- Carries a watch's centre seconds hand on its arbor.
- Datum: the dial's back face; heights go towards the glass.
- Arbor: hardened steel, 0.31 mm in diameter from 0.95 mm up to its tip at 2.10 mm. It turns once a minute.
- Hand: brass, 0.2 mm thick with a 0.60 mm bore, lying from 1.80 to 2.00 mm.
- Around the arbor stands the cannon pinion, which turns at another speed. It ends at 1.45 mm and has a 0.80 mm bore. Inside it, the centre arbor ends at 0.95 mm. Neither may be touched.
- The hand's height is set at assembly, and it must hold through knocks.
- 10,000 a year.

A 0.2 mm hand pressed straight on a 0.31 mm arbor would have hardly any grip and would tilt, so the pipe gives it length. I make it 1.0 mm long, from the arbor's tip down to 1.10 mm, with a bore reamed to 0.30 mm.

The lower end dips 0.35 mm into the cannon pinion. With a shank of 0.61 mm it keeps 0.095 mm all round there, and it stops 0.15 mm short of the centre arbor. The shank also presses into the hand's 0.60 mm bore. A head 1.2 mm across and 0.1 mm thick gives the hand a flat face to lie against, which keeps it square.

The walls are 0.155 mm, which free-cutting C360 brass allows without trouble. It is turned from wire, and the bore is reamed. No shoulder stops the pipe on the arbor, so it can be pushed on to the right height.

The model, in CadQuery:

```python
"""Seconds pipe. Z is 0 at the dial's back face and points away from the glass, so heights towards the glass are negative."""

import cadquery as cq

TIGHT = 0.01
SEATS = {"Seconds hand": 0.6, "Seconds pipe": 0.3}  # bores: the hand's is pressed on this pipe, the pipe's on the arbor
HOUR_HAND_Z = -0.95
SECONDS_HAND_Z = -2.0

SECONDS_START, SECONDS_SEAT = SECONDS_HAND_Z - 0.1, HOUR_HAND_Z - 0.15

pipe = (
    cq.Workplane("XY", origin=(0, 0, SECONDS_START))
    .circle(1.2 / 2)
    .extrude(SECONDS_HAND_Z - SECONDS_START)
    .faces(">Z")
    .workplane()
    .circle((SEATS["Seconds hand"] + TIGHT) / 2)
    .extrude(SECONDS_SEAT - SECONDS_HAND_Z)
    .faces(">Z")
    .workplane()
    .hole(SEATS["Seconds pipe"])
)

result = pipe
```
